- Job: one of two keys, louder and quieter, that share a single opening in the top of a toy robot's head.
- Datum: centre of the opening, level with the underside of the head's ceiling; z up.
- Opening: 9.5 wide and 18.5 long at the bottom, corners 3.75, slightly narrower at the top. The outer skin is at z 2.7.
- Switches below: their 3.5 mm plungers end at z −2.4, at 4.5 mm either side of the centre along the opening. Each needs 1.6 N and moves 0.25 mm.
- Pressing one key must not press the other.
- The key must stay in when the toy is turned over or picked at.
- Small fingers, some of them sticky.
- 120,000 a year; the same piece serves at both ends.

Two keys in one opening must not drag each other down, so each takes half of a 9 x 18 mm outline and stops 0.2 mm short of the middle. That leaves a 0.4 mm split. The top stands at z 3.8, about 1 mm above the skin, where a small finger finds it.

A flange 1 mm thick stands out 1 mm on three sides, about 0.75 of it under the ceiling, and keeps the key in. Toward the twin it grows by only 0.1 mm, so the flanges never overlap. The key lies on its switch with 0.3 mm free above the flange, which means the ceiling never holds the switch down.

A 2.6 mm stem stands right over the plunger and almost under the middle of the key, so a press does not tip it much. The rest is hollow, with a 1.6 mm top and walls of 1.2. It is moulded in ABS, parted under the flange.

The model, in CadQuery:

```python
"""Volume button, in the +y half of the opening. x and y run from the opening's centre; the underside of the ceiling is at z = 151.4, not 0."""

import math
import cadquery as cq

DRAFT = 0.7  # on walls that look upright
CEILING_Z = 151.4
BUTTON_TOP = 155.2
BUTTON_PITCH = 21
BUTTON_FLOAT, BUTTON_FLANGE = 0.3, 1  # a button lies on its switch, this far under the ceiling
SIDE_BUTTON = (9, 18, 3.5)
VOLUME_GAP = 0.4  # between the two volume buttons, which share the outline of one side button
BOARD_T = 1.2
KEYS_Z = 142.8
TACT_H = 5  # height of the switch's plunger over the board
SWITCH_AT = [(0, 0), (BUTTON_PITCH, SIDE_BUTTON[1] / 4), (BUTTON_PITCH, -SIDE_BUTTON[1] / 4), (-BUTTON_PITCH, 0)]  # draw, louder, quieter, power


def lean(height, draft=DRAFT):
    return abs(height) * math.tan(math.radians(draft))


def post(at, root, tip, d, draft=DRAFT):
    """A drafted boss or core pin along z; d is its diameter at the tip."""
    direction = cq.Vector(0, 0, math.copysign(1, tip - root))
    return cq.Solid.makeCone(d / 2 + lean(tip - root, draft), d / 2, abs(tip - root), cq.Vector(*at, root), direction)


BUTTON_FOOT = CEILING_Z - BUTTON_FLOAT - BUTTON_FLANGE


def button_plan(size, z, more=0):
    """The outline of the rear button of a pair, at height z."""
    width, depth, corner = size
    x, rear, r = width / 2 + more, depth / 2 + more, corner + more
    front, f = VOLUME_GAP / 2 - min(more, 0.1), 0.8
    return (
        cq.Workplane("XY", origin=(0, 0, z))
        .moveTo(-x + f, front)
        .lineTo(x - f, front)
        .tangentArcPoint((f, f))
        .lineTo(x, rear - r)
        .tangentArcPoint((-r, r))
        .lineTo(-x + r, rear)
        .tangentArcPoint((-r, -r))
        .lineTo(-x, front + f)
        .tangentArcPoint((f, -f))
        .close()
    )


size = SIDE_BUTTON

foot, under = BUTTON_FOOT, BUTTON_TOP - 1.6
key = button_plan(size, foot + 0.5).extrude(BUTTON_TOP - foot - 0.5, taper=DRAFT)
key = key.faces(">Z").edges().fillet(0.5)
key = key.union(button_plan(size, foot, 1).extrude(BUTTON_FLANGE))  # flange
key = key.cut(button_plan(size, foot, -1.2).extrude(under - foot, taper=DRAFT))
key = key.union(cq.Workplane(obj=post((0, SWITCH_AT[1][1]), under, KEYS_Z + BOARD_T + TACT_H, 2.6)))  # stem

result = key
```
